- Joins a drone's landing leg to the end of a level cross bar, which carries battery and cargo.
- Datum: a point on the leg's axis, 11 mm above the bar's top face.
- Leg: carbon tube, 20 mm, leaning 20 degrees from plumb, foot outward. It has no hole here and mustn't be crushed.
- Bar: 16 mm wide, 10 thick, ending 14 mm inboard of the datum. It has 3.4 mm holes from below at 20 and 28 mm inboard.
- Height must be adjustable along the leg at assembly.
- Worst landing: 202 N up at the foot, 85 mm further out, or 17 N m into the bar's end. The bar also pulls down with up to 130 N.
- Mud, rain; 800 a year.

With no hole in the leg, the collar has to grip it. A ring 25 mm outside and 26 mm long spreads the grip along the tube. Its bore is 20.06 mm, and a 1.2 mm slit runs out through an ear with one M3 pinch screw. The ear points outward, away from the bar.

On the inner side a foot, 16 mm wide like the bar, ends in a sole cut at 20 degrees to the ring, so that it lies level. It reaches 33 mm inboard, past both screws. In the worst landing the foot levers on that inner edge. The bar's pull, taken by the leg 33 mm from that edge, adds 130 x 33 = 4,300 N mm to the landing's 17,200. The outer M3 screw then sees about 21,500 x 13 / (13² + 5²) = 1.4 kN, roughly two thirds of what a stainless one bears. Its thread is 8 mm deep.

The collar is milled from a 6061 block. The two threads stand square to the slanted sole, so they are made afterwards in a jig.

The model, in build123d:

```python
"""Leg collar. Its foot lies level on the cross bar's end.

Origin at the brief's datum, z up the leg, x outward: so the sole slants by 20 degrees here.
"""

import math
from build123d import *

CLAMP_PLAY = 0.06                   # of a tube in its clamp, before the screws are drawn
SLIT = 1.2
CLEAR = {2.5: 2.9, 3: 3.4, 4: 4.3, 5: 5.3}  # clearance holes
PITCH = {2.5: 0.45, 3: 0.5, 4: 0.7, 5: 0.8, 6: 1}
LEG_D = 20
SPLAY = 20
FITTING_D = 25
SIN, COS, TAN = (f(math.radians(SPLAY)) for f in (math.sin, math.cos, math.tan))
EAR_X, EAR_HALF, EAR_SCREW = 18, 5, 14.4
COLLAR_Z, COLLAR_HALF, COLLAR_SCREWS, COLLAR_TAP = 256, 13, (-20, -28), 8
BAR_TOP = 245
BAR_W = 16
UP = (0, 0, 1)
ON_BASE = (Align.CENTER, Align.CENTER, Align.MIN)
UNDER = (Align.CENTER, Align.CENTER, Align.MAX)


def aim(point, way):
    """A place whose z points along way: where a screw's head or a hole's mouth lies."""
    return Plane(point, z_dir=way).location


def block(xs, ys, zs, mode=Mode.ADD):
    with Locations(tuple(sum(v) / 2 for v in (xs, ys, zs))):
        Box(*(abs(v[1] - v[0]) for v in (xs, ys, zs)), mode=mode)


def disc(d, z0, z1, mode=Mode.ADD):
    with Locations((0, 0, z0)):
        Cylinder(d / 2, z1 - z0, align=ON_BASE, mode=mode)


def holes(d, depth, points, way=UP):
    with Locations(*[aim(p, way) for p in points]):
        Cylinder(d / 2, depth, align=UNDER, mode=Mode.SUBTRACT)


def tapped(d, depth, points, way=UP):
    """Blind threads, with the core hole running on under them."""
    holes(d, depth, points, way)
    holes(d - PITCH[d], depth + 2 * PITCH[d], points, way)


def outline(points, plane=Plane.XY, rounds=None):
    """A sketch of a polygon; a third number rounds that corner, rounds all the others."""
    with BuildSketch(plane) as sketch:
        with BuildLine():
            Polyline([p[:2] for p in points], close=True)
        make_face()
        for p in points:
            if radius := p[2] if len(p) > 2 else rounds:
                fillet(sketch.vertices().sort_by_distance((*p[:2], 0))[0], radius)
    return sketch.sketch


def leaning(u, w):
    """Level and plumb distances, as x and z of a fitting that leans with its leg."""
    return (u * COS + w * SIN, w * COS - u * SIN)


def eared_ring(z, neck=0.0):
    """The section of a leg clamp: a ring with a pinch ear outside, and a neck inside if asked."""
    r = FITTING_D / 2
    with BuildSketch(Plane.XY.offset(z)) as ring:
        Circle(r)
        with Locations((EAR_X / 2, 0)):
            Rectangle(EAR_X, 2 * EAR_HALF)
        if neck:
            with Locations((-neck / 2, 0)):
                Rectangle(neck, BAR_W)
        fillet([v for v in ring.vertices() if abs(math.hypot(v.X, v.Y) - r) < 0.01 and abs(v.Y) > 1], 5.2)
        fillet(ring.vertices().group_by(Axis.X)[-1], 1.5)
    return ring.sketch


def pinch(z):
    holes(6, 3, [(EAR_SCREW, -EAR_HALF - 3, z)], (0, -1, 0))
    holes(CLEAR[3], EAR_HALF, [(EAR_SCREW, -EAR_HALF, z)], (0, -1, 0))
    holes(3, EAR_HALF + 1, [(EAR_SCREW, EAR_HALF + 1, z)], (0, 1, 0))


neck, sole, reach = FITTING_D / 2 + 1, BAR_TOP - COLLAR_Z, -33
crown = COLLAR_HALF * COS - neck * SIN
foot = [(-neck, COLLAR_HALF), (*leaning(reach, crown), 3), leaning(reach, sole), (-neck, (sole + neck * SIN) / COS, 3.2),
        (-neck, -COLLAR_HALF), (1 - neck, -COLLAR_HALF), (1 - neck, COLLAR_HALF)]
with BuildPart() as collar:
    extrude(eared_ring(0, neck), COLLAR_HALF, both=True)
    extrude(outline(foot, Plane.XZ), BAR_W / 2, both=True)
    disc(LEG_D + CLAMP_PLAY, -COLLAR_HALF, COLLAR_HALF, Mode.SUBTRACT)
    block((LEG_D / 2 - 1, EAR_X), (-SLIT / 2, SLIT / 2), (-COLLAR_HALF, COLLAR_HALF), Mode.SUBTRACT)
    pinch(0)
    tapped(3, COLLAR_TAP, [(leaning(u, sole)[0], 0, leaning(u, sole)[1]) for u in COLLAR_SCREWS], (-SIN, 0, -COS))

result = collar.part
```
